The controller of a prosthetic knee sits in a shallow plastic box that is screwed, open side inward, against a flat on the metal frame. This part seals the joint. Datum: knee axis height and the leg's middle plane.
- Box rim: 1.6 mm wide. Its inside is 41 mm wide, from 31.5 mm below the axis to 11.5 mm above, with corners of R3.
- Frame flat: 51 mm wide, ending 15.5 mm above the axis.
- The screws close the gap between rim and flat to 1.0 mm.
- Lead seals on the flat inside the box reach 20 mm from the middle and 30 mm below the axis; stay clear of them.
- It must keep out rain, sweat and a brief dip to 0.5 m, and be renewable when the box is opened.
- 1,500 a year.

Half a metre of water is only 0.05 bar, and screws in a plastic box can't squeeze a hard seal evenly. Soft closed-cell foam suits both. It is a flat ring, so it is die-cut from sheet.

The sheet is 1.5 mm thick and closes to 1.0 mm, a third of its height, which takes up waviness in the moulded rim.

The ring is 3 mm wide, nearly twice the rim. Its opening is 41 mm wide, and runs from 30.5 mm below the axis to 11 mm above. That leaves 0.5 mm beside the lead seals and below them. An opening of 40 mm would come right to their edge at the sides, and a ring laid a few tenths off would lie on one of them. At 41 mm the opening is as wide as the box inside, so laid 0.3 mm off, the foam still covers at least 1.3 mm of the 1.6 mm rim. Outside it measures 47 × 47.5 mm and ends 14 mm above the axis, so it stays on the frame's flat. The corners are R3 inside and R5 outside.

The model, in build123d:

```python
"""Housing gasket."""

import math
from build123d import *

GASKET = 1.5
BOX_HALF = 20.5
BOX_LOW = -31.5
BOX_HIGH = 11.5
BOX_R = 3


def sin(degrees):
    return math.sin(math.radians(degrees))


def tan(degrees):
    return math.tan(math.radians(degrees))


def outline(plane, *points):
    """A face through points (u, v). A third number rounds that corner, or chamfers it if negative; a fourth is the radius of the arc that leads there."""
    spots, edges, ends = [Vector(p[0], p[1]) for p in points], [], []
    for i, (p, here) in enumerate(zip(points, spots)):
        size = p[2] if len(p) > 2 else 0
        back, on = (spots[i - 1] - here).normalized(), (spots[(i + 1) % len(spots)] - here).normalized()
        half = back.get_angle(on) / 2
        reach = size / tan(half) if size > 0 else -size
        ends.append((here + back * reach, here + on * reach, here + (back + on).normalized() * (size / sin(half) - size) if size > 0 else None))
    for i, (p, (start, end, middle)) in enumerate(zip(points, ends)):
        last = ends[i - 1][1]
        if len(p) > 3:
            chord = start - last
            rise = math.copysign(abs(p[3]) - math.sqrt(p[3] ** 2 - chord.length ** 2 / 4), p[3])
            edges.append(Edge.make_three_point_arc(last, (last + start) / 2 + Vector(chord.Y, -chord.X).normalized() * rise, start))
        elif (start - last).length > 1e-6:
            edges.append(Edge.make_line(last, start))
        if (end - start).length > 1e-6:
            edges.append(Edge.make_line(start, end) if middle is None else Edge.make_three_point_arc(start, middle, end))
    return plane * Face(Wire(edges))


def housing_gasket_outline():
    return (BOX_HALF + 3, BOX_LOW - 2, BOX_HIGH + 2.5, BOX_R + 2), (BOX_HALF, BOX_LOW + 1, BOX_HIGH - 0.5, BOX_R)  # the opening is as wide as the box, and clears the lead seals by 0.5


def gasket(outer, inner):
    """A flat ring. x runs across the leg from its middle plane, y up from the height of the knee axis, and z through the foam."""
    with BuildPart() as ring:
        for (half, low, high, r), mode in ((outer, Mode.ADD), (inner, Mode.SUBTRACT)):
            extrude(outline(Plane.XY, (-half, low, r), (half, low, r), (half, high, r), (-half, high, r)), GASKET, dir=(0, 0, 1), mode=mode)
    return ring.part


result = gasket(*housing_gasket_outline())
```
